- Holds a robot's cable bundle clear of the casting it runs along.
- Foot: a flat cast pad with two M6 threads, 22 mm apart. The pad's flat top is about 55 mm wide and reaches 18 mm beyond the screws on the free side.
- Clamp: a bought plastic block, 24 by 50 mm, for a 20 mm bundle. Two M4 screws, 40 mm apart in line with the bracket's height, go in from the block's side only. Its middle sits 115 mm above the pad.
- Load: the moving bundle, and a fitter's tug of 100 N at the clamp.
- Dry, dusty hall.
- 1,200 a year, used in three places on each robot.

An angle with one bend does this: a 36 mm foot and a 142 mm leg, 44 mm wide. The width leaves 11 mm from each M6 hole's centre to the edge and is more than the clamp's 24 mm.

I choose 4 mm S355. A 100 N tug at 115 mm bends the leg with about 11 N m, which is some 90 MPa just above the bend, so it springs back. The same 4 mm takes the M4 threads directly, with nearly six turns, so nobody has to hold a nut behind the leg.

The blank is laser-cut with its two 6.6 mm foot holes, bent to an inside radius of 4 mm and tapped. Zinc keeps the threads clean, which paint would not.

CAD program (FreeCAD, mm):

```python
"""Cable bracket."""

import math
import FreeCAD as App
import Part
from FreeCAD import Vector

CLEAR = {3: 3.2, 4: 4.5, 5: 5.5, 6: 6.6, 8: 9, 10: 11, 12: 13.5, 16: 17.5, 20: 22, 24: 25}


def grid(xs, ys):
    return [(x, y) for x in xs for y in ys]


def both(size):
    return (-size, size)


BRACKET_T = 4
BRACKET_WIDTH = 44
BRACKET_FOOT = 36
BRACKET_TONGUE = 142
CLAMP_HEIGHT = 115
BRACKET_SCREWS = grid(both(11), [23])
CLAMP_SCREWS = grid([0], both(20))


def angle_section(foot, leg, t, bend, x):
    c = bend + t  # common centre of both bend radii
    outer = c - (bend + t) * math.cos(math.radians(45))
    inner = c - bend * math.cos(math.radians(45))
    edges = [
        Part.LineSegment(Vector(x, c, 0), Vector(x, foot, 0)),
        Part.LineSegment(Vector(x, foot, 0), Vector(x, foot, t)),
        Part.LineSegment(Vector(x, foot, t), Vector(x, c, t)),
        Part.Arc(Vector(x, c, t), Vector(x, inner, inner), Vector(x, t, c)),
        Part.LineSegment(Vector(x, t, c), Vector(x, t, leg)),
        Part.LineSegment(Vector(x, t, leg), Vector(x, 0, leg)),
        Part.LineSegment(Vector(x, 0, leg), Vector(x, 0, c)),
        Part.Arc(Vector(x, 0, c), Vector(x, outer, outer), Vector(x, c, 0)),
    ]
    return Part.Face(Part.Wire([e.toShape() for e in edges]))


section = angle_section(BRACKET_FOOT, BRACKET_TONGUE, BRACKET_T, BRACKET_T, -BRACKET_WIDTH / 2)
piece = section.extrude(Vector(BRACKET_WIDTH, 0, 0))

holes = [
    Part.makeCylinder(CLEAR[6] / 2, BRACKET_T + 1, Vector(x, y, -0.5))
    for x, y in BRACKET_SCREWS
]
# M4 through the tongue
holes += [
    Part.makeCylinder(4 / 2, BRACKET_T + 1, Vector(x, -0.5, CLAMP_HEIGHT + z), Vector(0, 1, 0))
    for x, z in CLAMP_SCREWS
]

result = piece.cut(holes)
Part.show(result)
```
